- Clear cover over a gauge's dial. It also carries the reset knob's bearing at its centre, and turns the dial when the bezel is turned.
- Datum: the dial's upper face.
- Bezel: aluminium, 56.0 mm bore up to 3.4 mm, then a lip with a 55.2 mm opening. The window goes in from below and must stay tight from 10 to 40 °C.
- Dial: a notch 2.3 mm wide and 0.6 mm deep, open outward from 26.5 mm radius, 135° clockwise from zero. Marks reach 26.2 mm.
- Knob bearing: 5.4 mm sleeve under a 10.6 mm flange. The flange seats at 5.0 mm; the sleeve ends at 3.65 mm and must stand free below.
- A peak pointer hangs from that bearing. It sweeps at 2.7 mm height out to 18.5 mm radius, then slopes down. Fitting the window should lift it as little as possible.
- 3,000 a year.

A clear dome, a skirt and a driving lug in one piece call for moulding, and acrylic is clear and stiff. Dome and skirt are both 1.1 to 1.25 mm thick, so that they shrink evenly, and the skirt has draft.

Squeezing the skirt near the dome would lift the peak pointer most. The press band therefore lies at the skirt's foot, 0.6 mm high and 56.1 mm across; above it the skirt is free of the bezel. The band is skimmed on a lathe, because moulding alone won't hold a 0.1 mm press. At 10 °C the acrylic shrinks (70 - 23) x 10⁻⁶ x 56 x 10 = 0.03 mm more than the bezel, so the fit stays tight.

An 11 mm flat at the centre seats the bearing's flange round a 5.5 mm hole. The wall there is 1.2 mm, so the sleeve stands 0.15 mm proud. The lug is 2 mm wide and reaches 0.5 mm into the dial's notch.

The part in build123d (millimetres):

```python
"""Window."""

from build123d import *

EDGE = 0.2
DIAL_T = 0.6
DIAL_Z = 19
KEY_W = 2
KEY_ANGLE = -45
BEZEL_Z = 16.7
BEZEL_H = 7.3
BEZEL_MOUTH = 55.2
BEZEL_LIP = 1
WINDOW_T, WINDOW_H = 1.2, 5
WINDOW_D, WINDOW_PRESS, SKIRT_D, SKIRT_WALL, BAND_H, WINDOW_FLAT, WINDOW_HOLE = 56, 0.1, 53.6, 1.1, 0.6, 11, 5.5  # the press band lies at the skirt's foot, where it hardly lifts the dome and the drag pointer
WINDOW_Z = DIAL_Z + DIAL_T
SKIRT_H = BEZEL_Z + BEZEL_H - BEZEL_LIP - WINDOW_Z

rim, flat, eaves = (WINDOW_D + WINDOW_PRESS) / 2, WINDOW_FLAT / 2, BEZEL_MOUTH / 2 - EDGE / 2
ceiling = (SKIRT_D / 2 - EDGE / 2, SKIRT_H - WINDOW_T + EDGE / 2)
with BuildPart() as window:
    with BuildSketch(Plane.XZ) as section:
        with BuildLine():
            Polyline((eaves, SKIRT_H), (rim - EDGE, SKIRT_H), (SKIRT_D / 2 + SKIRT_WALL, BAND_H + 2 * EDGE), (rim, BAND_H), (rim, 0), (SKIRT_D / 2, 0), ceiling)
            TangentArc((flat, WINDOW_H - WINDOW_T), ceiling, tangent=(1, 0))
            Polyline((flat, WINDOW_H - WINDOW_T), (0, WINDOW_H - WINDOW_T), (0, WINDOW_H), (flat, WINDOW_H))
            TangentArc((flat, WINDOW_H), (eaves, SKIRT_H), tangent=(1, 0))
        make_face()
        fillet(section.vertices().sort_by_distance(ceiling)[0], WINDOW_T / 2)
    revolve(axis=Axis.Z)
    Hole(WINDOW_HOLE / 2)
    with BuildSketch():  # the lug that keys the dial
        with PolarLocations((SKIRT_D + SKIRT_WALL) / 2, 1, KEY_ANGLE):
            Rectangle(SKIRT_WALL - EDGE / 2, KEY_W)
    extrude(amount=-DIAL_T + EDGE / 2)

result = window.part
```
